Under a drone's battery cage hangs a 95 g radar that measures the distance to the wall ahead. Its top, 78 mm wide and 26 mm deep, must be 68 mm below the cage floor's underside and has a single M5 thread, 12 mm deep, in its middle. On the same axis the floor has a 5.5 mm hole, and a round spacer 26 mm across already fills the first 28 mm below it. This part fills the rest and must keep the radar from twisting out of its aim. Landing shocks of 3 g make only 3 N. It hangs in the spray; 200 are needed a year.

What remains is a 40 mm gap on one axis, so the post is a plain turned cylinder of 6061 with a 5.5 mm hole. One long M5 screw can then clamp floor, spacer, post and radar together.

With a single screw, only friction between the faces keeps the radar's aim, and friction holds better the farther out it acts. I make the post 30 mm across, so that it backs the radar's top over its full 26 mm depth.

Both ends are faced square, since a slanted face would tilt the radar. The post is tumbled and anodised black against the wet.

The price is weight: the nearly solid post comes to about 74 g for a 95 g radar. I accept that for a piece that needs only facing, drilling and parting off.

The part in FreeCAD (millimetres):

```python
"""Radar post."""

import FreeCAD as App
import Part
from FreeCAD import Vector

CLEAR = {3: 3.4, 4: 4.5, 5: 5.5, 6: 6.6}
RADAR_POST = (30, 40)

d = RADAR_POST[0]
bore = CLEAR[5]
length = RADAR_POST[1]

post = Part.makeCylinder(d / 2, length)
result = post.cut(Part.makeCylinder(bore / 2, length + 2, Vector(0, 0, -1)))
Part.show(result)
```
